This is the water head of a three-plunger pump. Depths run forward from its joint with the case, heights from the plunger axes.

Plungers, 36 mm and 56 mm apart, reach 64 mm deep. Round each sit rings of 50 mm to depth 18, then 46 mm lip seals, pushed in lips first, to depth 32. The case has M10 threads 28 and 82 mm to each side, 30 mm up and down.

Each plunger needs a suction and a delivery valve: 32.5 mm bore, 32.7 mm high, standing round a 20 mm opening. M36 x 1.5 caps reach 21.3 mm in and seal in a recess 38.4 mm wide, 4.2 mm deep. Valves must come out with the head in place.

Seepage collects at depth 15.5 and must return to the inlet. Hoses, G1 in and G3/4 out, connect at either side. Water: 60 °C, 82 bar, tested at 123. The base plate is at −87 mm. 5,000 yearly.

Cut from solid, a head of 206 x 93 x 166 mm would start as 27 kg of brass. I hot forge it in CW617N, drafted 2 degrees, and machine only the working faces.

Suction valves lie in front at −54 mm, and delivery valves stand on top, so each has its own cap. One vertical 20 mm drilling per cylinder joins both valves to the 38 mm chamber. The galleries, 22 mm for suction and 18 mm for delivery, run straight through and are threaded at both ends. A 32 mm disc cutter goes down each top valve's bore, through the 34.5 mm thread core, and cuts sideways into the delivery gallery.

The seal bores have a 2 mm lead-in for the lips. A 4 mm drilling, at 60 degrees to the plunger, takes seepage to the suction side. The columns are 54 mm across, which leaves 9 mm of brass round the threads. The lowest boss clears the base plate by 3 mm.

The model, in CadQuery:

```python
"""Manifold."""

import math
import cadquery as cq

M36 = (36, 1.5)
G3_4 = (26.44, 1.814)
G1 = (33.25, 2.309)
LEAD_IN = 1
AXIS_Z = 87  # shaft and plungers above the floor
PITCH = 56
CYLINDERS = (-PITCH, 0, PITCH)
HEAD_SCREWS = [(x, z) for x in (-82, -PITCH / 2, PITCH / 2, 82) for z in (-30, 30)]
M10_CLEAR = 11
FORGE_DRAFT, BODY_W, BODY_H = 2, 189, 97.6
STEP_DEPTH, DECK_Z, DECK_W, BLEND = (11.5, 15), 67, 152, 3
PORT_DEPTH, PORT_X, OUTLET_Z, OUTLET_D, COLLAR_D, COLLAR_L = 24, 103, 55, 37, 41, 4
SHOULDER_Z, SHOULDER_R, FLASH = 74.2, 3, 0.4  # the dies leave a seam over the outlets and along the shoulders
INLET_Z, INLET_D, INLET_BOSS_D, SUCTION_D, SUCTION_L = -58, 34, 45, 22, 69
DELIVERY_D, DELIVERY_DEPTH, OUTLET_TAP, INLET_TAP = 18, 27, 17, 18
COLUMN_D, COLUMN_DEPTH, TOP_SEAT, FRONT_SEAT, FRONT_Z, BOSS_WEB = 54, 57.5, 82, 93, -54, 28
PAD_W, PAD_H, PAD_DEPTH, SCREW_SEAT, SPOT_D = 185, 81, 73, 72, 18  # under the manifold screws
BORES = [(50, 18), (46, 32), (38, 68.5)]  # rings, packing, chamber: diameter and depth
PACKING_LEAD_IN = 2  # the packing goes in lips first
VALVE_BORE, VALVE_DEPTH, CAP_TAP, CAP_CORE, CAP_SEAT, PASSAGE_D = 32.5, 54, 21, 45.5, (38.4, 4.2), 20  # the thread's core runs on past the cross holes
WINDOW_D, WINDOW_OFFSET, WINDOW_Z = 32, 11.5, (46, 56)  # from the top valves to the gallery
RETURN_D, RETURN_DEPTH, RETURN_ANGLE, RETURN_L = 4, 15.5, 60, 28  # seepage back to the inlet, drilled through the middle of the ring bore's mouth
FORWARD = cq.Location((0, 0, 0), (1, 0, 0), 90)
REARWARD = cq.Location((0, 0, 0), (1, 0, 0), -90)
RIGHT = cq.Location((0, 0, 0), (0, 1, 0), 90)
LEFT = cq.Location((0, 0, 0), (0, 1, 0), -90)


def slope(degrees):
    return math.tan(math.radians(degrees))


def turned(outline):
    """An outline of r, z revolved about z."""
    return cq.Workplane("XZ").polyline(outline).close().revolve(360, (0, 0, 0), (0, 1, 0))


def drilled(d, depth):
    """A hole from z = 0 downward that ends in the drill's point."""
    return turned([(0, 0), (d / 2, 0), (d / 2, -depth), (0, -depth - d / 2 * slope(20))])


def bored(*steps, lead_in=LEAD_IN):
    """A stepped bore from z = 0 downward, as diameters and depths, with a lead-in for seals."""
    r = steps[0][0] / 2
    tops = [lead_in, *[depth for _, depth in steps]]
    return turned([(0, 0), (r + lead_in * slope(30), 0), *[(d / 2, -z) for (d, depth), top in zip(steps, tops) for z in (top, depth)], (0, -tops[-1])])


def placed(shape, places):
    """Copies of a shape, one at each place."""
    return cq.Workplane().newObject([shape.val().moved(place) for place in places])


def at_depth(depth):
    return cq.Workplane("XZ", origin=(0, -depth, 0))


def drafted(depth, width, height, radius, length):
    """A rounded rectangle at a depth, drawn forward (or back, if negative) with the forging's draft."""
    inset = abs(length) * slope(FORGE_DRAFT)
    start = cq.Sketch().rect(width, height).vertices().fillet(radius)
    end = cq.Sketch().rect(width - 2 * inset, height - 2 * inset).vertices().fillet(radius - inset)
    return at_depth(depth).placeSketch(start, end.moved(cq.Location((0, 0, length)))).loft()


SEAM_ROOT = (BODY_W / 2 - SHOULDER_R, SHOULDER_Z - SHOULDER_R)
SEAM = [SEAM_ROOT] + [
    (SEAM_ROOT[0] + (SHOULDER_R + rise) * math.cos(math.radians(angle)), SEAM_ROOT[1] + (SHOULDER_R + rise) * math.sin(math.radians(angle)))
    for angle, rise in ((30, -0.02), (45, FLASH), (60, -0.02))
]


def port_end():
    """The right-hand port bosses, and the shoulder that ties the outlet to the columns."""
    lean, over = slope(FORGE_DRAFT), 4
    x, r, c = DECK_W / 2, OUTLET_D / 2, COLLAR_D / 2

    shoulder = cq.Face.makeFromWires(cq.Wire.makePolygon(
        [(x - 8, 40), (BODY_W / 2, 40), (BODY_W / 2, SHOULDER_Z), (x - 0.7, SHOULDER_Z), (x - 4, DECK_Z + 0.2), (x - 8, DECK_Z + 0.2)], close=True))
    shoulder = shoulder.fillet2D(SHOULDER_R, [v for v in shoulder.Vertices() if v.Y > DECK_Z and v.X > x - 8])
    seam = cq.Face.makeFromWires(cq.Wire.makePolygon(SEAM, close=True))
    section = shoulder.fuse(seam).clean().Faces()[0].moved(at_depth(PORT_DEPTH).plane.location)
    way = cq.Vector(-lean, -1, lean) * (COLUMN_DEPTH - PORT_DEPTH)
    end = cq.Workplane(obj=cq.Solid.extrudeLinear(section, way))

    boss = (
        cq.Workplane("XY", origin=(0, -PORT_DEPTH, OUTLET_Z))
        .polyline([(x - 6, 0), (PORT_X + over, 0), (PORT_X + over, c), (PORT_X - COLLAR_L, c), (PORT_X - COLLAR_L - 2, r), (x - 1, r), (x - 6, r - 11)])
        .close()
        .revolve(360, (0, 0, 0), (1, 0, 0))
        .edges(cq.selectors.NearestToPointSelector((x - 1, -PORT_DEPTH, OUTLET_Z)))
        .fillet(5)
    )

    def flash_outline(inset):
        shift = inset * slope(22.5)  # along the collar's 45 degree flank
        return [
            (x + 6 + inset, inset), (PORT_X + over - inset, inset), (PORT_X + over - inset, c - inset),
            (PORT_X - COLLAR_L + shift, c - inset), (PORT_X - COLLAR_L - 2 + shift, r - inset), (x + 6 + inset, r - inset),
        ]

    inset = 2 * FLASH * slope(40)
    flash = (
        cq.Workplane("XZ", origin=(0, 2 * FLASH - PORT_DEPTH, OUTLET_Z + FLASH))
        .polyline(flash_outline(inset)).close()
        .workplane(offset=2 * FLASH).polyline(flash_outline(0)).close()
        .workplane(offset=2 * FLASH).polyline(flash_outline(inset)).close()
        .loft(ruled=True)
    )

    r = INLET_BOSS_D / 2
    inlet = turned([(0, x), (r - 6, x), (r, x + 6), (r, PORT_X + over), (0, PORT_X + over)])
    return end.union(boss).union(flash).union(placed(inlet, [cq.Location((0, -PORT_DEPTH, INLET_Z)) * RIGHT]))


def manifold_forging():
    """The manifold's forged form, drawn on past the faces that are machined."""
    lean, over = slope(FORGE_DRAFT), 4
    # the deck over the delivery gallery, and the valve columns that blend into it
    ledge, rise = BODY_H / 2 - PORT_DEPTH * lean, DECK_Z + (COLUMN_DEPTH - STEP_DEPTH[1]) * lean
    deck = (
        cq.Workplane("YZ", origin=(-DECK_W / 2 - 2, 0, 0))
        .polyline([(over, 0), (over, ledge - over * lean), (-STEP_DEPTH[0], ledge + STEP_DEPTH[0] * lean), (-STEP_DEPTH[1], DECK_Z), (-COLUMN_DEPTH, rise), (-COLUMN_DEPTH, 0)])
        .close()
        .extrude(DECK_W + 4)
        .edges("|X").filter(lambda e: -PORT_DEPTH < e.Center().y < 0)
        .fillet(BLEND)
    )
    column_h = TOP_SEAT + over - FRONT_Z
    columns = (
        cq.Workplane("XY", origin=(0, -COLUMN_DEPTH, FRONT_Z))
        .rect(2 * PITCH, 16).extrude(column_h)
        .rarray(PITCH, 1, 3, 1).circle(COLUMN_D / 2).extrude(column_h)
        .edges("|Z").filter(lambda e: abs(e.Center().x) < PITCH)
        .fillet(1.8)
    )
    body = (
        deck.union(columns)
        .edges(cq.selectors.BoxSelector((-DECK_W / 2, -COLUMN_DEPTH + 1, DECK_Z), (DECK_W / 2, -PORT_DEPTH, rise + 0.01)))
        .fillet(BLEND)
    )
    # body, drafted both ways from the ports, and the pad for the screws
    body = (
        body.union(drafted(PORT_DEPTH, BODY_W, BODY_H, 5, COLUMN_DEPTH - PORT_DEPTH))
        .union(drafted(PORT_DEPTH, BODY_W, BODY_H, 5, -PORT_DEPTH - over))
        .union(drafted(COLUMN_DEPTH - 2, PAD_W, PAD_H, 10, PAD_DEPTH - COLUMN_DEPTH + 2))
    )
    # suction gallery and valve bosses
    gallery = cq.Workplane().cylinder(DECK_W + 8, INLET_D / 2)
    body = body.union(placed(gallery, [cq.Location((0, -PORT_DEPTH, INLET_Z)) * RIGHT]))
    r, length = COLUMN_D / 2 + 0.5, FRONT_SEAT - PORT_DEPTH
    boss = turned([(0, over), (r - over * lean, over), (r + length * lean, -length), (r - 5, -length - 9), (0, -length - 9)])
    body = body.union(placed(boss, valve_places()[:3]))
    spread = 2 * (length + over) * lean
    web = (
        cq.Workplane("XZ", origin=(0, -FRONT_SEAT - over, FRONT_Z))
        .rect(2 * PITCH, BOSS_WEB)
        .workplane(offset=-length - over)
        .rect(2 * PITCH + spread, BOSS_WEB + spread)
        .loft()
    )
    body = (
        body.union(web)
        .edges("|Z").filter(lambda e: abs(e.Center().y + PAD_DEPTH) < 0.01 and abs(e.Center().x) < PITCH + COLUMN_D / 2)
        .fillet(2)
    )
    # port bosses, and the shoulders that tie the outlets to the columns
    end = port_end()
    return body.union(end).union(end.mirror("YZ"))


def valve_places():
    """Mouths of the three suction and the three delivery valves."""
    return [cq.Location((x, -FRONT_SEAT, FRONT_Z)) * FORWARD for x in CYLINDERS] + [cq.Location((x, -COLUMN_DEPTH, TOP_SEAT)) for x in CYLINDERS]


def return_places():
    """Where the seepage drillings start, in the floor of the ring bores."""
    return [cq.Location((x, -RETURN_DEPTH, -BORES[0][0] / 2), (1, 0, 0), RETURN_ANGLE - 90) for x in CYLINDERS]


head = manifold_forging().intersect(
    cq.Workplane("XY", origin=(0, -FRONT_SEAT, TOP_SEAT - 2 * AXIS_Z)).box(2 * PORT_X, FRONT_SEAT, 2 * AXIS_Z, centered=(True, False, False))
)

bore_places = [cq.Location((x, 0, 0)) * REARWARD for x in CYLINDERS]
packing_mouth = bored((BORES[1][0], 2 * PACKING_LEAD_IN), lead_in=PACKING_LEAD_IN).translate((0, 0, -BORES[0][1]))
head = head.cut(placed(bored(*BORES), bore_places)).cut(placed(packing_mouth, bore_places))

cap_bore = bored(CAP_SEAT, (M36[0], CAP_TAP), (M36[0] - M36[1], CAP_CORE))
valve_bore = bored((VALVE_BORE, VALVE_DEPTH - CAP_CORE)).translate((0, 0, -CAP_CORE))
head = head.cut(placed(cap_bore, valve_places())).cut(placed(valve_bore, valve_places()))
head = head.cut(placed(drilled(PASSAGE_D, SUCTION_L), valve_places()[:3]))
head = head.cut(placed(cq.Workplane().circle(PASSAGE_D / 2).extrude(FRONT_Z - TOP_SEAT), valve_places()[3:]))

windows = (
    cq.Workplane("XY", origin=(0, 0, WINDOW_Z[0]))
    .pushPoints([(x, WINDOW_OFFSET / 2 - COLUMN_DEPTH) for x in CYLINDERS])
    .slot2D(WINDOW_OFFSET + WINDOW_D, WINDOW_D, 90)
    .extrude(WINDOW_Z[1] - WINDOW_Z[0])
)
head = head.cut(windows)

for d, depth, z in (DELIVERY_D, DELIVERY_DEPTH, OUTLET_Z), (SUCTION_D, PORT_DEPTH, INLET_Z):
    head = head.cut(placed(cq.Workplane().cylinder(2 * PORT_X, d / 2), [cq.Location((0, -depth, z)) * RIGHT]))

for (d, pitch), depth, z in (G3_4, OUTLET_TAP, OUTLET_Z), (G1, INLET_TAP, INLET_Z):
    core = (d - pitch) / 2
    port = turned([(0, 0), (d / 2, 0), (d / 2, -depth), (core, -depth), (core, -depth - 2 * pitch), (0, -depth - 2 * pitch)])
    head = head.cut(placed(port, [cq.Location((0, -PORT_DEPTH, z)) * way * cq.Location((0, 0, PORT_X)) for way in (LEFT, RIGHT)]))

head = (
    head.copyWorkplane(at_depth(FRONT_SEAT))
    .pushPoints(HEAD_SCREWS)
    .cboreHole(M10_CLEAR, SPOT_D, FRONT_SEAT - SCREW_SEAT)
)
head = head.cut(placed(cq.Workplane().cylinder(2 * RETURN_L, RETURN_D / 2), return_places()))

result = head
```
